Upper end of the insulating base that carries the bus bars in a 240 V, 200 A panel. 6,000 a year.

Datum: x from the middle, y up from the joint with the base below, z from the steel back wall.

- Below: deck front at z 9; two snap arms near x ±76 catch 12 mm past the joint. A slot at x 15, 2.6 wide, 17 deep from the joint and up to z 26.2, takes a blade. Behind the deck, z 4.5 to 6.5 is free for a tongue 28 long.
- Insulating plate 2 thick on the wall behind the bars, with barbed posts 5 thick at x ±38.1, y 60.
- Insulating liners 1.5 thick on the wall under the neutral bars, cut back to x ±108.5 above y 47.
- Outer bars: x ±19.5 to ±51.5 on z 9, up to y 46.5. The middle bar, 31 wide, rises from behind to the same level by y 22. A finger of the left bar crosses the middle up to y 4.3, and reaches y 8.3 at x -20.5.
- Nuts 11 wide behind the bars at x 0 and ±38.1, y 37.5. Straps 19 wide run up from there to a breaker at y 71.
- Neutral bars: x ±100.5, foot 15 x 2.2 on z 4, ending at y 67.6.
- Bonding screw M6 at x 117, y 53.6, through the ear of the neutral bar's lug, which lies on z 19.
- Wall screws M5 at x ±85, y 87.
- Inner cover rests at z 87, near x ±117, y 75.
- Between phases: 19.1 through air, 31.8 over surfaces.

The middle bar passes only 4 mm from the outer two, so the main task is insulation. Fins at x ±17.5 rise 41 mm above the deck and run up between the straps. Lower down, walls 19 mm high continue them, which makes 38 mm up and down the wall against the 31.8 asked. Collars round the outer nuts lengthen the path behind the deck.

So many walls, sockets and posts in one piece call for injection moulding, in flame-retardant glass-filled PBT. The tool opens straight: walls have 0.5 degree of draft, and windows under the neutral bars' lips let the mould form them without slides.

Ribs across the shelves stop the ends of the neutral bars. Two ears take the wall screws. The inner cover rests on hollow posts that taper from 16 to 11 mm with 2.25 mm walls, so they mould without thick roots. The bonding screw has its own hollow post, narrowed at the top to hold the screw while it is backed out.

The part in FreeCAD (millimetres):

```python
"""Pan head. Its lower end lies at y = 0."""

import math
import FreeCAD as App
import Part
from FreeCAD import Vector

UP = Vector(0, 0, 1)
SIDES = (-1, 1)
DRAFT, SHUT_OFF = 0.5, 3
SPACE, POLE = 25.4, 38.1  # one-inch plug-on breakers
MODULE, MODULES = 3 * SPACE, 5
MODULE_ZS = [177.6 + k * MODULE for k in range(MODULES)]
HEAD_Z = MODULE_ZS[-1] + MODULE / 2
SEAM = 0.1
TONGUE_X = 57
TONGUE_L = 28
PAN_X, PAN_WALL, SHELF_H, DECK_H = 119.5, 2.5, 4, 9
LIP_L, LIP_T, LIP_REACH, BAR_PLAY = 12, 1.9, 1.7, 0.2  # the neutral bars slide in lengthwise under lips, which stay below the wire ports
HEAD_OUTER_LIPS_Y, HEAD_INNER_LIPS_Y = (30,), (38, 58)
RIB_T = 2
HEAD_RIB_X = 47
CATCH_Y = 10
THIN_WALL = 1.8
RAIL_X0, RAIL_X1, RAIL_H = 60.5, 80.5, 28
BARRIER_X, BARRIER_T, BARRIER_H = 15, 2.2, RAIL_H  # between the phases of a 240 V panelboard: 19.1 through air, 31.8 over the surface
BLADE_L = 17
BLADE_H = 26
POST_D = 5
POST_LEDGE = 12.5
SOCKET_D = 10
INSULATOR_T = 2
POST_H = 87
HEAD_POST = (117, 75)
HEAD_L, HEAD_RAIL_H, HEAD_EAR, HEAD_SOCKET_Y, HEAD_RIBS_Y, FIN_H = 81, 16.5, (85, 87), 60, (48.5, 57.5, 67), 50
SHELF_RIBS_Y, HEAD_RIB_H, NECK_WINDOW_Y, NUT_ROOM, FIN_X, FIN_Y, LOW_FINS_Y = (4, 27, *HEAD_RIBS_Y), 15, 14, 12, 17.5, 26, (9, 2 * SEAM)
NUT_COLLAR_H = 2.5  # under the head's deck
FIN_SECTIONS = ((DECK_H, 1.4, 0), (FIN_H - 7, 1.05, 0.5), (FIN_H, 0.95, 5))  # height, half thickness, inset of both ends
EAR_W, EAR_R, EAR_H, EAR_HOLE, BOND_POST_D, POST_ROOT_D, POST_TIP_D, POST_WALL = 23, 11, 12, 5.5, 12, 16, 11, 2.25
BUS_T = 2.5
BUS_TOP = 567
REAR_NECK_X = 15.5
STRAP_W = 19
STRAP_SCREW_Z = 558
PORT_PITCH = MODULE / 8
NEUTRAL_TAIL = 14
NEUTRAL_X = 100.5
NEUTRAL_Z = 164.5
NEUTRAL_T = 15
NEUTRAL_FOOT_W, NEUTRAL_FOOT_T = 15, 2.2  # the foot carries the current past the ports
NEUTRAL_H = SHELF_H + NEUTRAL_T
LUG_PORT = 43
LUG_Z = NEUTRAL_Z + LUG_PORT * PORT_PITCH
BOND_X = 117
BOND_SCREW = 6
BOND_NECK, BOND_NECK_HOLE = 4, 5.4  # the bonding screw scores a shallow thread in the neck of its post, which keeps it until it is driven home
BREAKER_Z = 680.5
CASE_L = 177.8
CASE_Y = CASE_L / 2


def tan(angle):
    return math.tan(math.radians(angle))


def outline(points):
    """A flat wire through (x, y) or (x, y, corner radius)."""
    corners = [Vector(p[0], p[1], 0) for p in points]
    bends = []
    for i, corner in enumerate(corners):
        radius = points[i][2] if len(points[i]) > 2 else 0
        if radius:
            u = (corners[i - 1] - corner).normalize()
            v = (corners[(i + 1) % len(corners)] - corner).normalize()
            half = u.getAngle(v) / 2
            reach = radius / math.tan(half)
            middle = corner + (u + v).normalize() * (radius / math.sin(half) - radius)
            bends.append((corner + u * reach, middle, corner + v * reach))
        else:
            bends.append((corner, None, corner))
    edges = []
    for i, (start, middle, end) in enumerate(bends):
        edges.append(Part.LineSegment(bends[i - 1][2], start).toShape())
        if middle is not None:
            edges.append(Part.Arc(start, middle, end).toShape())
    return Part.Wire(edges)


def oblong(x0, x1, y0, y1, z, r0=0, r1=0):
    """A rectangle at height z, with corner radius r0 at y0 and r1 at y1."""
    return outline([(x0, y0, r0), (x1, y0, r0), (x1, y1, r1), (x0, y1, r1)]).translated(Vector(0, 0, z))


def upright(wire):
    """The face of an outline drawn in (x, z)."""
    return Part.Face(wire.rotated(Vector(0, 0, 0), Vector(1, 0, 0), 90))


def along_y(wire, y0, y1):
    """Extrudes an outline drawn in (x, z)."""
    return upright(wire).translated(Vector(0, y0, 0)).extrude(Vector(0, y1 - y0, 0))


def block(x0, x1, y0, y1, z0, z1, draft=0):
    """A box; with draft it narrows from z0 to z1."""
    x0, x1 = sorted((x0, x1))
    if not draft:
        return Part.makeBox(x1 - x0, y1 - y0, z1 - z0, Vector(x0, y0, z0))
    inset = abs(z1 - z0) * tan(draft)
    low, high = (0, inset) if z1 > z0 else (inset, 0)
    # A wedge narrows along its y, which is then turned up
    wedge = Part.makeWedge(x0 + low, min(z0, z1), low - y1, high - y1, x0 + high,
                           x1 - low, max(z0, z1), -y0 - low, -y0 - high, x1 - high)
    return wedge.rotated(Vector(0, 0, 0), Vector(1, 0, 0), 90)


def round_block(x0, x1, y0, y1, z0, z1, draft=0, r0=0, r1=0):
    """A block with rounded upright edges, of radius r0 at y0 and r1 at y1."""
    x0, x1 = sorted((x0, x1))
    base = oblong(x0, x1, y0, y1, z0, r0, r1)
    if not draft:
        return Part.Face(base).extrude(Vector(0, 0, z1 - z0))
    d = abs(z1 - z0) * tan(draft)
    tip = oblong(x0 + d, x1 - d, y0 + d, y1 - d, z1, max(r0 - d, 0), max(r1 - d, 0))
    return Part.makeLoft([base, tip], True, True)


def rib(x0, x1, y0, y1, z0, z1):
    return block(x0, x1, y0, y1, z0, z1, DRAFT)


def peg(x, y, d, z0, z1, draft=0):
    """A cylinder, or with draft a cone that narrows from z0 to z1."""
    length = abs(z1 - z0)
    if not draft:
        return Part.makeCylinder(d / 2, length, Vector(x, y, min(z0, z1)))
    return Part.makeCone(d / 2, d / 2 - length * tan(draft), length, Vector(x, y, z0), Vector(0, 0, z1 - z0))


def bar_lip(x, way, y):
    """A lip beside the edge of a neutral bar's foot at x. It reaches over the foot along `way`, above a window for the mould.
    Returns the lip and the window."""
    at = lambda d: x + way * (d - BAR_PLAY)
    top = NEUTRAL_CATCH + LIP_T
    side = [(at(0), SHELF_H), (at(0), NEUTRAL_CATCH), (at(LIP_REACH), NEUTRAL_CATCH), (at(LIP_REACH - 0.2), top, 0.5), (at(0.3 - LIP_T), top, 1), (at(-LIP_T), SHELF_H)]
    window = block(at(0), at(LIP_REACH + 0.3), y - LIP_L / 2, y + LIP_L / 2, UNDER_SHELF, SHELF_H)
    lip = along_y(outline(side), y - LIP_L / 2, y + LIP_L / 2)
    lip = lip.common(block(x - 5, x + 5, y - LIP_L / 2, y + LIP_L / 2, SHELF_H, top + 1, SHUT_OFF))
    return lip.Solids[0], window


def bar_stops(y, way):
    """Ribs across the ends of the neutral bars, which lie at y."""
    return [rib(s * NEUTRAL_X0, s * NEUTRAL_X1, y + way * BAR_PLAY, y + way * (BAR_PLAY + PAN_WALL), SHELF_H, NEUTRAL_CATCH) for s in SIDES]


NEUTRAL_CATCH = SHELF_H + NEUTRAL_FOOT_T + BAR_PLAY
NEUTRAL_X0, NEUTRAL_X1 = NEUTRAL_X - NEUTRAL_FOOT_W / 2, NEUTRAL_X + NEUTRAL_FOOT_W / 2
HEAD_LIPS = [lip for s in SIDES for lip in (*((s * NEUTRAL_X1, -s, y) for y in HEAD_OUTER_LIPS_Y), *((s * NEUTRAL_X0, s, y) for y in HEAD_INNER_LIPS_Y))]
UNDER_DECK = DECK_H - PAN_WALL
UNDER_SHELF = SHELF_H - PAN_WALL


def pan_section(y0, y1, deck_end, rail_h):
    """Bus deck, two hollow hook rails and two shelves for the neutral bars, which rest on liners."""
    lean = rail_h * tan(2 * DRAFT)
    side = [(RAIL_X0 + 0.2, 0), (RAIL_X0, UNDER_DECK), (RAIL_X0 + lean, rail_h, 1), (RAIL_X1 - lean, rail_h, 1), (RAIL_X1, SHELF_H), (PAN_X - 0.1, SHELF_H),
            (PAN_X, UNDER_SHELF), (RAIL_X1 + 0.1, UNDER_SHELF), (RAIL_X1, 0)]
    section = block(-RAIL_X0 - 1, RAIL_X0 + 1, y0, deck_end, UNDER_DECK, DECK_H)
    for s in SIDES:
        section = section.fuse(along_y(outline([(s * x, *rest) for x, *rest in side]), y0, y1))
        section = section.cut(round_block(s * (RAIL_X0 + PAN_WALL), s * (RAIL_X1 - PAN_WALL), y0 - 2, y1 - 1.5, 0, rail_h - PAN_WALL, 2 * DRAFT, 1, 1))
    return section.common(block(-PAN_X - 5, PAN_X + 5, y0, y1, 0, rail_h + 1, DRAFT)).removeSplitter()


def pan_socket(y, blade_end, rail_h):
    """The lower end of a module: a tongue under its neighbour's deck, a blade in its barrier, and ribs for its snap arms"""
    return [
        round_block(-TONGUE_X, TONGUE_X, y - TONGUE_L, y + PAN_WALL, INSULATOR_T + BUS_T, UNDER_DECK, 0, 1, 1),
        rib(BARRIER_X - BARRIER_T / 2, BARRIER_X + BARRIER_T / 2, y - BLADE_L, blade_end, UNDER_DECK, BLADE_H),
        *(rib(s * (RAIL_X1 - PAN_WALL - 1.7), s * (RAIL_X1 - 1), y + CATCH_Y, y + CATCH_Y + RIB_T, rail_h - 1, 0) for s in SIDES),
    ]


def post_socket(y, top, x):
    """Takes the barbed post of a rear insulator. Returns the socket and its holes."""
    return peg(x, y, SOCKET_D, DECK_H, top, DRAFT), [
        peg(x, y, POST_D + 2, top, POST_LEDGE, DRAFT),
        peg(x, y, POST_D + 0.3, UNDER_DECK, POST_LEDGE, DRAFT),
    ]


end, nut, lug = BREAKER_Z - CASE_Y - HEAD_Z - 0.5, STRAP_SCREW_Z - HEAD_Z, LUG_Z - HEAD_Z
pan = pan_section(SEAM, HEAD_L, end, HEAD_RAIL_H)
solids = pan_socket(SEAM, LOW_FINS_Y[1] + BARRIER_T, HEAD_RAIL_H)
holes = []
solids.append(rib(BARRIER_X, FIN_X, LOW_FINS_Y[1], LOW_FINS_Y[1] + BARRIER_T, DECK_H, BARRIER_H))
solids.append(rib(-FIN_X, FIN_X, LOW_FINS_Y[0], LOW_FINS_Y[0] + BARRIER_T, DECK_H, BARRIER_H))  # parts the left bar's top finger from the neck of the middle bar
solids.append(rib(-RAIL_X0 - 1, RAIL_X0 + 1, end - RIB_T, end, UNDER_DECK, 0))
holes.append(block(-REAR_NECK_X - 0.3, REAR_NECK_X + 0.3, NECK_WINDOW_Y, BUS_TOP - HEAD_Z + 0.5, UNDER_DECK, DECK_H))
solids += bar_stops(lug + NEUTRAL_TAIL, 1)
for place in HEAD_LIPS:
    lip, window = bar_lip(*place)
    solids.append(lip)
    holes.append(window)
# Collars round the nuts of the front bars lengthen the creepage to the rear bar
for s in SIDES:
    solids.append(peg(s * POLE, nut, NUT_ROOM + 2 * THIN_WALL, UNDER_DECK, UNDER_DECK - NUT_COLLAR_H, DRAFT))
    holes.append(peg(s * POLE, nut, NUT_ROOM, UNDER_DECK - NUT_COLLAR_H, DECK_H))
for s, low_fin in zip(SIDES, LOW_FINS_Y):
    # Fins part the straps, and run on as low walls on both faces of the deck
    x = s * FIN_X
    solids.append(rib(x - BARRIER_T / 2, x + BARRIER_T / 2, low_fin, FIN_Y + 2, DECK_H, BARRIER_H))
    solids.append(rib(x - RIB_T / 2, x + RIB_T / 2, NECK_WINDOW_Y - RIB_T, end - 1, UNDER_DECK, INSULATOR_T))
    solids.append(rib(s * HEAD_RIB_X, s * (HEAD_RIB_X + RIB_T), 1, end - 1, UNDER_DECK, INSULATOR_T))
    solids.append(Part.makeLoft([oblong(x - t, x + t, FIN_Y + inset, end - inset, z) for z, t, inset in FIN_SECTIONS], True, True))
    for y in HEAD_RIBS_Y:
        solids.append(rib(s * (POLE + STRAP_W / 2 + 1), s * (RAIL_X0 + 1), y - THIN_WALL / 2, y + THIN_WALL / 2, DECK_H, HEAD_RIB_H))
    for y in SHELF_RIBS_Y:
        solids.append(rib(s * (RAIL_X1 - 1), s * (NEUTRAL_X0 - BAR_PLAY), y - THIN_WALL / 2, y + THIN_WALL / 2, SHELF_H, HEAD_RIB_H))
    # Beside the lug, where the liner is cut back, a rib without a window backs the neutral bar
    x, y = NEUTRAL_X1 + BAR_PLAY, HEAD_INNER_LIPS_Y[-1]
    solids.append(rib(s * x, s * (x + LIP_T), y - LIP_L / 2, y + LIP_L / 2, SHELF_H, NEUTRAL_CATCH + LIP_T))
    socket, socket_holes = post_socket(HEAD_SOCKET_Y, POST_LEDGE + 3.5, s * POLE)
    solids.append(socket)
    holes += socket_holes
    # Ear for the fixing screw, with a raised rim
    x, y = s * HEAD_EAR[0], HEAD_EAR[1]
    for root, inset, z0, z1, group in ((HEAD_L - 2, 0, 0, EAR_H, solids), (HEAD_L + 0.5, PAN_WALL, EAR_H, SHELF_H, holes)):
        half, r = EAR_W / 2 - inset, EAR_R - inset
        group.append(round_block(x - half, x + half, root, y + r, z0, z1, DRAFT, 0, r))
    holes.append(peg(x, y, EAR_HOLE, 0, SHELF_H))
    # Hollow posts: for the bonding screw, and for the dead front
    solids.append(peg(s * BOND_X, lug, BOND_POST_D, 0, NEUTRAL_H, DRAFT))
    holes.append(peg(s * BOND_X, lug, BOND_SCREW + 1, 0, NEUTRAL_H - BOND_NECK, DRAFT))
    holes.append(peg(s * BOND_X, lug, BOND_NECK_HOLE, NEUTRAL_H - BOND_NECK, NEUTRAL_H))
    x, y = s * HEAD_POST[0], HEAD_POST[1]
    solids.append(rib(s * (HEAD_EAR[0] + 10), x, HEAD_L - PAN_WALL, HEAD_L - SEAM, SHELF_H, HEAD_RAIL_H))
    post = outline([(0, 0), (POST_ROOT_D / 2, 0), (POST_ROOT_D / 2, UNDER_SHELF), (POST_TIP_D / 2, POST_H, PAN_WALL), (0, POST_H)])
    solids.append(upright(post).revolve(Vector(0, 0, 0), UP, 360).translated(Vector(x, y, 0)))
    holes.append(Part.makeCone(POST_ROOT_D / 2 - POST_WALL, POST_TIP_D / 2 - POST_WALL, POST_H - PAN_WALL, Vector(x, y, 0)))

result = pan.fuse(solids).cut(holes).removeSplitter()
Part.show(result)
```
